Each axis of a camera head is driven by one of these, and must stay put when power is off; there is no brake.

Lengths along the piece from midway between its two bearings, in mm:

- Wheel: bronze, module 1, 60 teeth, right hand, centre distance 37.08.
- Two bearings, 8 × 22 × 7, with inner sides at ±24.5. They sit in a block bored 22 right through, 64 long, with 48 open in the middle. The piece must go in through that bore.
- Drive end: a pulley or coupling of bore 8 with a set screw, ending at 52; the pulley starts at 37.
- Wheel torque: 19 N m in motion and up to 21.5 held at rest, which is 715 N along this piece. Up to 400 rpm.
- Greased for life, inside a sealed head.
- 100 a year.

Holding without a brake decides the thread. With one start and a 14 mm pitch diameter, the lead angle is 4.1°, whose tangent is 0.072. Greased steel on bronze has a friction of about 0.1, so the wheel cannot drive the worm. A 10 mm worm would have 0.10 and no margin. The price is efficiency, about 40%.

The tips measure 16 mm, so the piece passes the 22 mm bore. The thread is 22 long. On either side the shaft is 10.8 across, up to shoulders at ±24.5, which pass the 715 N to the bearings' inner rings.

42CrMo4 is turned and the thread cut on the lathe. The thread is then hardened and polished, since it slides all the time. The journals are ground 0.008 over 8 mm for a light press. The drive end is slightly under 8, so that a pulley slides on, and has a flat 0.5 deep for its set screw.

CAD program (build123d, mm):

```python
"""Worm. Single start, right hand; its lead angle of 4 degrees locks it. The thread is hardened, and packed with synthetic worm gear grease."""

import math
from build123d import *

K5 = 0.008  # how much a bearing's journal is over its size
MODULE = 1
WORM_D = 14
LEAD_ANGLE = math.degrees(math.asin(MODULE / WORM_D))
WORM_LEAD = math.pi * MODULE / math.cos(math.radians(LEAD_ANGLE))
WORM_L = 22
WORM_END = 52
WORM_FLAT = 3.5
WORM_BEARING = (8, 22, 7)
WORM_SHIM = (15, 21, 0.5)  # DIN 988, picked in steps of 0.05 to take out the worm's end float
BLOCK_L = 64
WORM_SHOULDER = BLOCK_L / 2 - WORM_SHIM[2] - WORM_BEARING[2]
PULLEY_AT = 37


def outline(points, plane=Plane.XY):
    """A closed outline; a third value rounds that corner."""
    with BuildSketch(plane) as sketch:
        Polygon(*[p[:2] for p in points], align=None)
        for p in points:
            if len(p) > 2:
                fillet(sketch.vertices().sort_by_distance((p[0], p[1], 0))[0], p[2])
    return sketch.sketch


def half_section(points):
    """The half section of a turned piece, as (radius, z); a third value chamfers that corner."""
    out = []
    for k, p in enumerate(points):
        here = Vector(p[:2])
        near = (points[k - 1], points[(k + 1) % len(points)])
        out += [here + (Vector(q[:2]) - here).normalized() * p[2] for q in near] if len(p) > 2 else [here]
    return outline([(v.X, v.Y) for v in out], Plane.XZ)


def block(xs, ys, zs, mode=Mode.ADD):
    with Locations((min(xs), min(ys), min(zs))):
        Box(abs(xs[1] - xs[0]), abs(ys[1] - ys[0]), abs(zs[1] - zs[0]), align=Align.MIN, mode=mode)


tip, root, half = WORM_D / 2 + MODULE, WORM_D / 2 - 1.25 * MODULE, WORM_L / 2
shoulder, seat, journal = WORM_SHOULDER, (WORM_BEARING[0] + K5) / 2, WORM_BEARING[0] / 2 - 0.01
flank = math.tan(math.radians(20))
gap = lambda r: WORM_LEAD / 4 + (r - WORM_D / 2) * flank
with BuildPart() as turn:
    with BuildLine():
        Helix(WORM_LEAD, WORM_LEAD, WORM_D / 2)
    sweep(outline([(root, -gap(root)), (tip + 0.3, -gap(tip + 0.3)), (tip + 0.3, gap(tip + 0.3)), (root, gap(root))], Plane.XZ), is_frenet=True)
with BuildPart() as worm:
    revolve(half_section([(0, -BLOCK_L / 2), (seat, -BLOCK_L / 2, 0.4), (seat, -shoulder), (5.4, -shoulder), (5.4, -half), (tip, -half, 1), (tip, half, 1), (5.4, half), (5.4, shoulder),
                          (seat, shoulder), (seat, BLOCK_L / 2), (journal, BLOCK_L / 2 + 0.5), (journal, WORM_END, 0.4), (0, WORM_END)]), Axis.Z)
    for k in range(-5, 4):
        add(turn.part.moved(Pos(0, 0, (k + 0.5) * WORM_LEAD)), mode=Mode.SUBTRACT)
    block((WORM_FLAT, 5), (-4, 4), (PULLEY_AT, WORM_END), Mode.SUBTRACT)

result = worm.part
```
